This link joins the shoulder and elbow of a 180 kg robot arm. Heights are from the shoulder axis; y is sideways from the arm's datum plane, positive toward the shoulder reducer.

- Shoulder reducer: flange face at y = 34, pilot 304 mm, 24 M12 threads on a 330 mm circle.
- Elbow axis: 1,150 mm up. Reducer face at y = -38, pilot 246 mm; threads in three equal groups, 18 M12 on a 222 mm circle and six M16 on 168 mm.
- Balancer pin: 50 mm, 716 mm up, entering 56 mm deep from y = -100.
- Peak loads: 11,000 N m at the shoulder, 10,000 N m at the elbow, 28 kN at the pin.
- Stop the arm at 61° back and 77° forward against a lug of 72 mm radius, 74 mm ahead of the shoulder and 257 mm below it. The buffers between are 50 mm across and 15 mm thick, on M10 studs 16 mm long.
- Stop the elbow at -87° and +91°, counted upward from a forearm that points forward, square to the arm, against two 46 mm sleeves, 207 mm from its axis. They turn with the forearm, 8° and 124° up from its direction, and reach from y = 47 to y = 28; the heads of their pins reach y = 25.
- Clear the cheek of the robot's turning head, which stands from y = 72 at the shoulder, and the elbow casing, which turns from y = 47. The elbow reducer's case turns inside the arm's top: 280 mm across from y = -30 and 325 mm from y = 17, with screw heads down to y = 5.
- Dusty shop; 1,500 a year.

The arm must be stiff between two offset joints, so it is a closed box, sand-cast in ductile iron round one core. Two holes in its inner wall and the cored bore for the balancer pin support the core and let the sand out; cup plugs close the two holes.

Near 830 mm up, the box is about 257 × 135 mm with walls of 12 to 18 mm. Counted as 13 mm all round, they see 10,000 N m / 610 cm³ = 16 MPa at the elbow's peak.

At the foot, 24 M12 screws clamp through 86 mm of iron. By friction they hold 24 × 74 kN × 0.1 × 0.165 m = 29,000 N m.

The top is a dome with three lens-shaped pockets, through which the elbow's screws are driven from outside. Two ears on the foot take the shoulder's buffers. The ears reach 26 mm to each side of the mould's parting, and with straight sides they would tear the sand as the pattern is drawn. So they have 1.5° of draft, which makes them 0.7 mm larger at the parting. Draft alone would leave a ridge across the buffers' seats, so these are cast with at least 3 mm of stock and milled flat. Two cast blocks in a track round the dome meet the elbow's sleeves. Joint faces, pilots, pin bore and the seats of screws, plugs and buffers are machined.

The part in FreeCAD (millimetres):

```python
"""Lower arm."""

import math
import FreeCAD as App
import Part
from FreeCAD import Vector

SHOULDER_X, SHOULDER_Z = 325, 650
ARM_LENGTH = 1150
SHOULDER_RANGE, ELBOW_RANGE = (-60, 76), (-86, 90)
STOCK = 3  # on cast faces that are machined
DRAFT = 1.5
CHAMFER = 0.5
OVERRUN = 1  # degrees from the end of a range to its buffer
PITCH = {3: 0.5, 4: 0.7, 5: 0.8, 6: 1, 8: 1.25, 10: 1.5, 12: 1.75, 16: 2}
CLEARANCE = {3: 3.4, 4: 4.5, 5: 5.5, 6: 6.6, 8: 9, 10: 11, 12: 13.5, 16: 17.5}
HEAD_D = {3: 5.5, 4: 7, 5: 8.5, 6: 10, 8: 13, 10: 16, 12: 18, 16: 24}  # ISO 4762
PLUG_D, PLUG_PITCH, PLUG_LENGTH = 10, 1, 8  # DIN 906 grease plugs

X, Y, Z = Vector(1, 0, 0), Vector(0, 1, 0), Vector(0, 0, 1)


def up(z, x=0, y=0):
    return App.Placement(Vector(x, y, z), App.Rotation())


def down(z, x=0, y=0):
    return App.Placement(Vector(x, y, z), App.Rotation(X, 180))


def left(y, x=0, z=0):
    return App.Placement(Vector(x, y, z), App.Rotation(X, -90))


def right(y, x=0, z=0):
    return App.Placement(Vector(x, y, z), App.Rotation(X, 90))


def aft(x, y=0, z=0):
    return App.Placement(Vector(x, y, z), App.Rotation(Z, 90) * App.Rotation(X, -90))


def spin(angle):
    return App.Placement(Vector(), App.Rotation(Z, angle))


def put(place, shape):
    return shape.transformed(place.toMatrix())


def polar(r, angle):
    return r * math.cos(math.radians(angle)), r * math.sin(math.radians(angle))


def circle(d, count, start=0):
    return [polar(d / 2, start + 360 * k / count) for k in range(count)]


def triple(d, angles):
    """The same group of points three times round a circle."""
    return [polar(d / 2, post + a) for post in (0, 120, 240) for a in angles]


def on(place, points):
    return [place * up(0, x, y) for x, y in points]


def drilled(places, d, depth):
    hole = Part.makeCylinder(d / 2, depth, Vector(0, 0, -depth))
    return [put(place, hole) for place in places]


def tapped(places, d, depth, fine=0, drill_depth=0):
    """Tapped holes. A blind tapped hole is drilled three pitches deeper."""
    pitch = fine or PITCH[d]
    r, core = d / 2, d / 2 - pitch / 2
    deepest = drill_depth or depth + 3 * pitch
    hole = revolved([(0, 0), (r, 0), (r, -depth), (core, -depth), (core, -deepest), (0, -deepest)])
    return [put(place, hole) for place in places]


def seat(places, d, depth=0, above=0, fit=False):
    """A round face or recess. above: metal over the face; fit: has a lead-in."""
    r = d / 2
    mouth = [(r + CHAMFER, 0), (r, -CHAMFER)] if fit else [(r, above)]
    room = revolved([(0, above), *mouth, (r, -depth), (0, -depth)])
    return [put(place, room) for place in places]


def flat(places, w, h, above=STOCK + 1):
    """A cast pad, milled flat."""
    room = block(box(-w / 2, w / 2, -h / 2, h / 2, 10), above)
    return [put(place, room) for place in places]


def pocket(places, corners, depth):
    return [put(place * up(-depth), block(corners, depth)) for place in places]


def box(x0, x1, y0, y1, r=0):
    return [(x0, y0, r), (x1, y0, r), (x1, y1, r), (x0, y1, r)]


def faced(place, d):
    return seat([place], d, 0, STOCK + 1)


def bolted(place, points, d, depth, sunk=0):
    """Clearance holes from the face that the heads bear on, counterbored where that lies sunk."""
    across = HEAD_D[d] + (2 if d > 8 else 1)
    bores = seat(on(place * up(sunk), points), across, sunk) if sunk else []
    return bores + drilled(on(place, points), CLEARANCE[d], depth)


def ports(places, depth):
    return tapped(places, PLUG_D, PLUG_LENGTH + 2, PLUG_PITCH, depth)


POST_ANGLES = [13.5 * (k - 2.5) for k in range(6)]
SHOULDER_CASE_D = 304
SHOULDER_CASE_BOLTS = circle(330, 24, 7.5)
ELBOW_CARRIER_D = 246
ELBOW_CASE_SCREW, ELBOW_HEAD_SEAT = 12, 55
ELBOW_CARRIER_BOLTS = {12: triple(222, POST_ANGLES), 16: triple(168, (-11, 11))}
PIVOT_X, PIVOT_Z, PIVOT_R = 399, 393, 72
PIN_FACE, PIN_D, PIN_DEPTH = -100, 50, 56
ARM_PARTING, ARM_INNER, INNER_FULLNESS = 10, 102, 3.4
ARM_FOOT_FACE, ARM_TOP_FACE, ELBOW_FACE = 34, 45, -38
ARM_ROWS = [(0, -186, 186, -82, 6), (60, -182, 180, -82, 6), (160, -160, 152, -82, 5), (280, -140, 135, -82, 4.2), (560, -130, 127, -82, 4),
            (716, -126, 126, -86, 3.8), (830, -131, 126, -108, 3.2), (930, -144, 130, -128, 2.8), (1020, -160, 152, -118, 2.8),
            (1100, -174, 173, -99, 3.1), (ARM_LENGTH, -176, 176, -95, 3.2)]
ARM_ROOM = [(110, -150, 146, -68, 18), (192, -136, 128, -68, 18), (230, -132, 126, -70, 38), (300, -125, 121, -70, 88), (520, -117, 115, -70, 88),
            (716, -113, 113, -73, 23), (830, -113, 110, -93, 15), (930, -121, 106, -112, 8), (968, -116, 104, -108, -10), (1008, -76, 70, -100, -44)]
ARM_RELIEF = [(1400, ARM_TOP_FACE + STOCK), (1015, ARM_TOP_FACE + STOCK, 20), (965, 22, 40), (730, 30, 300), (515, 112), (515, 200), (1400, 200)]
CORE_HOLES = (335, 475)
CORE_PLUG_D, CORE_PLUG_Y = 70, 100
UPPER_PIVOT = 716
FOOT_SEAT, POCKET_FLOOR = -52, -74
HEADS_FLOOR = ELBOW_FACE + ELBOW_HEAD_SEAT - ELBOW_CASE_SCREW - 3  # 3 beyond the heads of the elbow reducer's screws, which turn in the dome
LENS = [(67, -19, 50), (*polar(127, -44), 8.5), (*polar(126, -14), 118), (*polar(126, 14), 118), (*polar(127, 44), 8.5), (67, 19, 50)]
DOME_AT = right(POCKET_FLOOR, 0, ARM_LENGTH) * spin(-90)
DOME_POCKETS = [DOME_AT * spin(a) * up(STOCK) for a in (0, 120, 240)]
DOME_BOSSES = [right(-66, x, ARM_LENGTH + z) for x, z in ((-149, 60), (149, 60), (-155, -62))]
ARM_PAD = right(-106, 74, 818)
DOME_PORT_R, DOME_PORT_ANGLE = 106, 216
ARM_PORTS = [right(-102, 0, ARM_LENGTH) * up(0, *polar(DOME_PORT_R, DOME_PORT_ANGLE)), right(-83, -110, -28), right(-83, 110, -28)]
GREASE_WAY = left(ELBOW_FACE - 6, 0, ARM_LENGTH) * spin(-DOME_PORT_ANGLE) * up(0, 76)  # under the carrier, from the port to its bore
BUFFER_H = 15
BUFFER_STUD = 10
BUFFER_THREAD = 16
BUFFER_SEATS = [right(ARM_PARTING) * spin(lean) * up(0, PIVOT_X - SHOULDER_X, PIVOT_Z - SHOULDER_Z) * spin(flank) * aft(PIVOT_R + BUFFER_H) * spin(outward)
                for lean, flank, outward in ((SHOULDER_RANGE[0] - OVERRUN, 153, 0), (SHOULDER_RANGE[1] + OVERRUN, 59, 180))]
# The ears' outline at the parting: 0.7 larger for the draft, and with stock on the buffer's seat
EAR_SIDE, EAR_W = [(-46, STOCK + 0.7), (30.7, STOCK + 0.7, 3), (30.7, -44.3, 20), (-24, -113)], 52
STOP_R, STOP_ANGLES, STOP_TRACK = 207, (8, 124), (180, 240, 22)
SLEEVE_D = 46
STOP_BLOCKS = [left(ARM_PARTING, 0, ARM_LENGTH) * spin(-pin - limit - side * OVERRUN) * up(0, STOP_R, -side * (SLEEVE_D / 2 + 20))
               for pin, limit, side in zip(STOP_ANGLES, ELBOW_RANGE, (-1, 1))]


def arm_cuts():
    """The room that the machined features take out."""
    return [
        *faced(left(ARM_FOOT_FACE), 384),
        *seat([left(ARM_FOOT_FACE)], SHOULDER_CASE_D, 52, fit=True),
        *faced(left(ARM_TOP_FACE, 0, ARM_LENGTH), 436),
        *seat([left(ARM_TOP_FACE, 0, ARM_LENGTH)], 330, ARM_TOP_FACE - HEADS_FLOOR),
        *seat([left(-28, 0, ARM_LENGTH)], 286, 4),
        *seat([left(-32, 0, ARM_LENGTH)], ELBOW_CARRIER_D, 6, fit=True),
        *flat([GREASE_WAY], 80, 22, 6),
        *seat([left(CORE_PLUG_Y, 0, z) for z in CORE_HOLES], CORE_PLUG_D, 11, 4),
        *faced(right(PIN_FACE, 0, UPPER_PIVOT), 124),
        *seat([right(PIN_FACE, 0, UPPER_PIVOT)], PIN_D, PIN_DEPTH + 2, fit=True),
        *pocket(DOME_POCKETS, LENS, STOCK),
        *bolted(right(FOOT_SEAT), SHOULDER_CASE_BOLTS, 12, ARM_FOOT_FACE - FOOT_SEAT, 31),
        *(hole for d, points in ELBOW_CARRIER_BOLTS.items() for hole in bolted(DOME_AT, points, d, ELBOW_FACE - POCKET_FLOOR)),
        *tapped(DOME_BOSSES, 8, 14),
        *flat(BUFFER_SEATS, 64, 64),  # stops 1 short of the arm's side
        *tapped(BUFFER_SEATS, BUFFER_STUD, BUFFER_THREAD + 3),
        *ports(ARM_PORTS, 66),
    ]


def outline(corners, inset=0, z=0):
    """A wire of straight lines through corners (x, y), rounded where a radius follows. Only convex outlines can be inset."""
    points, spans = [Vector(c[0], c[1], z) for c in corners], []
    for k, (corner, p) in enumerate(zip(corners, points)):
        r = corner[2] - inset if len(corner) > 2 and corner[2] else 0
        a, b = (points[k - 1] - p).normalize(), (points[(k + 1) % len(points)] - p).normalize()
        half = a.getAngle(b) / 2
        inward = (a + b).normalize()
        p = p + inward * (inset / math.sin(half))
        reach = r / math.tan(half)
        spans.append((p + a * reach, p + inward * (r / math.sin(half) - r), p + b * reach) if r else (p,))
    edges = []
    for span, following in zip(spans, spans[1:] + spans[:1]):
        if len(span) > 1:
            edges.append(Part.Arc(*span).toShape())
        edges.append(Part.LineSegment(span[-1], following[0]).toShape())
    return Part.Wire(edges)


def revolved(corners):
    """A solid about z from corners (radius, z, rounding)."""
    face = Part.Face(outline(corners)).rotated(Vector(), X, 90)
    return face.revolve(Vector(), Z, 360)


def boss(d, height, r=0, draft=DRAFT):
    """A round cast boss, d across at its foot."""
    return revolved([(0, 0), (d / 2, 0), (d / 2 - height * math.tan(math.radians(draft)), height, r), (0, height)])


def block(corners, height, r=0, draft=0):
    """An extrusion from z = 0 with draft and a rounded top edge."""
    if draft:
        inset = height * math.tan(math.radians(draft))
        solid = Part.makeLoft([outline(corners), outline(corners, inset, height)], True, True)
    else:
        solid = Part.Face(outline(corners)).extrude(Vector(0, 0, height))
    if r:
        solid = solid.makeFillet(r, [e for e in solid.Edges if e.CenterOfMass.z > height - 0.01])
    return solid


def parted(corners, above):
    """An outline in a mould's parting at z = 0, extruded with draft equally far both ways."""
    half = block(corners, above, draft=DRAFT)
    return half.fuse(half.mirror(Vector(), Z))


def pad(w, h, depth):
    """A cast pad whose finished face lies at z = 0."""
    return put(up(-depth), block(box(-w / 2, w / 2, -h / 2, h / 2, 8), depth, draft=DRAFT))


def eased(rows, count):
    """Rows at even steps, on curves that pass through the given ones, level at both ends and without overshoot."""
    rates = [[(v - u) / (b[0] - a[0]) for u, v in zip(a[1:], b[1:])] for a, b in zip(rows, rows[1:])]
    level = [0] * len(rates[0])
    slopes = [level, *([2 * p * q / (p + q) if p * q > 0 else 0 for p, q in zip(a, b)] for a, b in zip(rates, rates[1:])), level]
    out = []
    for i in range(count):
        s = rows[0][0] + (rows[-1][0] - rows[0][0]) * i / (count - 1)
        k = max(j for j in range(len(rows) - 1) if rows[j][0] <= s)
        h = rows[k + 1][0] - rows[k][0]
        t = (s - rows[k][0]) / h
        out.append((s, *((1 + 2 * t) * (1 - t) ** 2 * a + t * (1 - t) ** 2 * h * p + t * t * (3 - 2 * t) * b + t * t * (t - 1) * h * q
                         for a, b, p, q in zip(rows[k][1:], rows[k + 1][1:], slopes[k], slopes[k + 1]))))
    return out


def quarter(z, edge, middle, parting, crown, fullness):
    """A quarter of the arm's section, from its edge on the parting to its crown; fullness 2 is an ellipse, 6 nearly square."""
    w, h = edge - middle, crown - parting
    lean = math.copysign(abs(h) * math.tan(math.radians(DRAFT)), w)
    pull = (16 * 0.5 ** (1 / fullness) - 11) / 4
    curve = Part.BezierCurve()
    curve.setPoles([Vector(edge, parting, z), Vector(edge - lean * pull, parting + h * pull, z), Vector(edge - lean, crown, z),
                    Vector(middle + w * pull, crown, z), Vector(middle, crown, z)])
    return curve.toShape()


def arm_section(z, rear, front, outer, inner, parting, fullness):
    middle = (rear + front) / 2
    return [quarter(z, edge, middle, parting, crown, n) for edge, crown, n in
            ((front, outer, fullness), (rear, outer, fullness), (rear, inner, INNER_FULLNESS), (front, inner, INNER_FULLNESS))]


def lofted(sections):
    return Part.makeLoft([Part.Wire(s) for s in sections], True, False, False, 8)


def arm_body():
    sections = [arm_section(z, rear, front, outer, ARM_INNER, ARM_PARTING, n) for z, rear, front, outer, n in eased(ARM_ROWS, 24)]
    faces = [f for f in lofted(sections).Faces if f.BoundBox.ZLength > 1]
    # each end is half a dome about its joint's axis
    for section, z, way in ((sections[0], 0, 1), (sections[-1], ARM_LENGTH, -1)):
        faces += [edge.revolve(Vector(0, 0, z), Vector(0, way, 0), 180) for edge in (section[0], section[3])]
    skin = Part.makeCompound(faces)
    skin.sewShape()
    body = Part.makeSolid(skin)
    if not body.isValid():
        body.fix(1e-6, 1e-7, 1e-3)

    # the inner side stands back from the head's cheek and from the elbow casing
    body = body.cut(put(left(ARM_FOOT_FACE + STOCK), revolved([(0, 0), (204, 0, 20), (266, 80), (0, 80)])))
    body = body.cut(put(App.Placement(Vector(250, 0, 0), App.Rotation(Y, -90)), block(ARM_RELIEF, 500)))
    inner, outer, floor = STOP_TRACK
    body = body.cut(put(left(floor, 0, ARM_LENGTH), revolved([(inner, 0, 2), (outer, 0, 4), (outer + 10, 40), (inner - 1, 40)])))
    stop = block(box(-36, 16, -20, 20, 4), ARM_TOP_FACE - 2 - ARM_PARTING, 2, DRAFT)
    body = body.fuse([put(spot, stop) for spot in STOP_BLOCKS])
    ear = parted(EAR_SIDE, EAR_W / 2)
    body = body.fuse([put(place * right(0), ear) for place in BUFFER_SEATS])
    body = body.fuse(put(down(ARM_ROWS[0][1], 0, ARM_PARTING + 12), pad(56, 24, 10)))  # the gate, ground flat
    lens = block(LENS, 70, draft=-2)
    body = body.cut([put(place, lens) for place in DOME_POCKETS])
    body = body.fuse(put(ARM_PAD * up(-30), block(box(-21, 21, -33, 33, 10), 30, 3, 6)))
    body = body.fuse(put(right(-60, 0, UPPER_PIVOT), boss(122, -60 - PIN_FACE + STOCK, draft=6)))
    return body.fuse([put(spot * up(-36), boss(24, 36, 3, 3)) for spot in DOME_BOSSES]
                     + [put(port * up(-20), boss(24, 20, 2, 3)) for port in ARM_PORTS])


def arm_room():
    room = lofted([arm_section(z, rear, front, outer, inner, outer + 0.62 * (inner - outer), 3.2)
                   for z, rear, front, outer, inner in eased(ARM_ROOM, 24)])
    room = room.cut([put(left(-110, 0, UPPER_PIVOT), boss(104, 72, 8, 4)),
                     Part.makeCylinder(188, 180, Vector(0, -90, 0), Y)])
    room = room.fuse(Part.makeCylinder(21, 95, Vector(0, -20, UPPER_PIVOT), Vector(0, -1, 0)))
    room = room.fuse([Part.makeCylinder(31, 62, Vector(0, 50, z), Y) for z in CORE_HOLES])
    # recesses for the two reducers
    foot = revolved([(0, 50), (149, 50), (146, -34, 6), (134, -62, 16), (0, -68)])
    elbow = revolved([(0, 60), (162.5, 60), (161.5, HEADS_FLOOR - 2, 2), (145, HEADS_FLOOR - 2), (144, -29), (120, -29),
                      (119, -35), (56, -35), (50, -76, 12), (0, -76)])
    room = room.fuse(put(left(0), foot))
    return room.fuse(put(left(0, 0, ARM_LENGTH), elbow))


arm = arm_body().cut(arm_room())
arm = arm.cut(arm_cuts())

result = arm.removeSplitter()
Part.show(result)
```
